An electric actuator pushes on a light arm link through a fork made of two equal plates. Design the plate. The datum is the axis of a 35 mm cross tube to which it is welded.

- Actuator pin: 12 mm, parallel to the tube, 50 mm from it.
- The plate fills the space from 9.5 to 19.5 mm off the link's mid-plane. The actuator's eye runs inside, and the link's side rail, to which the plate is also welded, lies outside.
- Actuator force: 3.5 kN on the pair, in either sense and possibly square to the line from tube to pin.
- At the pin the actuator's axis stands 57° to 66° from the line to the tube. Its gearbox begins 26 mm along that axis and reaches 14 mm off it toward the tube.
- Outdoors. 120 plates a year.

The space between eye and rail sets the thickness at 10 mm. Laser-cut 6061 plate gives the whole outline, and the alloy matches the link it is welded to. The pin holes are reamed in pairs after welding, so the fork's two sides line up.

Around the tube I leave a ring of 50 mm diameter with a 35.2 mm hole, so the tube slips in for welding. Around the pin the radius is 13 mm. Straight sides drawn from ring to eye would run into the gearbox, so the plate has a 26 mm wide neck with 12 mm fillets into the ring.

The neck is the place to check. Half the force, 1,750 N, square to the plate's length and 23 mm from the end of the fillet, gives 40 N m. On a 10 × 26 mm section that is 35 MPa, low enough even for metal softened by welding.

The model, in FreeCAD:

```python
"""Clevis plate."""

import math
import FreeCAD as App
import Part
from FreeCAD import Vector

LEAD_IN = 0.5
RAIL_Y = {"heel": 66, "lower": 58, "middle": 50, "outer": 32}  # to the middle of a rail
RAIL_H = 50
RAIL_W = 25
RUNG_D = 35
CLEVIS_L = 50
CLEVIS_GAP = 19
CLEVIS_R = 13
CLEVIS_PIN_D = 12
OUTER_CLEVIS_T = RAIL_Y["outer"] - (RAIL_W + CLEVIS_GAP) / 2


def drilled(shape, points, d, depth):
    for p in points:
        shape = shape.cut(Part.makeCylinder(d / 2, depth, p))
    return shape


def reamed(shape, points, d, depth):
    shape = drilled(shape, points, d, depth)
    for p in points:
        mouth = p + Vector(0, 0, depth - LEAD_IN)
        shape = shape.cut(Part.makeCone(d / 2, d / 2 + LEAD_IN, LEAD_IN, mouth))
    return shape


CENTRE = [Vector(0, 0, 0)]
eyes = [Vector(CLEVIS_L, 0, 0)]
t = OUTER_CLEVIS_T
root = CLEVIS_R

# The fillets between the round head and the straight sides touch both
head_r = RAIL_H / 2
fillet_r = 12
fillet_y = root + fillet_r
fillet_x = math.sqrt((head_r + fillet_r) ** 2 - fillet_y ** 2)
fillet_centre = Vector(fillet_x, fillet_y, 0)
on_side = Vector(fillet_x, root, 0)
on_head = fillet_centre * (head_r / (head_r + fillet_r))
towards_middle = (on_side - fillet_centre) + (on_head - fillet_centre)
towards_middle.normalize()
on_fillet = fillet_centre + towards_middle * fillet_r


def opposite(p):
    return Vector(p.x, -p.y, p.z)


eye_side = Vector(CLEVIS_L, CLEVIS_R, 0)
outline = Part.Wire([
    Part.LineSegment(opposite(on_side), opposite(eye_side)).toShape(),
    Part.Arc(opposite(eye_side), Vector(CLEVIS_L + CLEVIS_R, 0, 0), eye_side).toShape(),
    Part.LineSegment(eye_side, on_side).toShape(),
    Part.Arc(on_side, on_fillet, on_head).toShape(),
    Part.Arc(on_head, Vector(-head_r, 0, 0), opposite(on_head)).toShape(),
    Part.Arc(opposite(on_head), opposite(on_fillet), opposite(on_side)).toShape(),
])

plate = Part.Face(outline).extrude(Vector(0, 0, t))
plate = drilled(plate, CENTRE, RUNG_D + 0.2, t)
plate = reamed(plate, eyes, CLEVIS_PIN_D, t)

result = plate
Part.show(result)
```
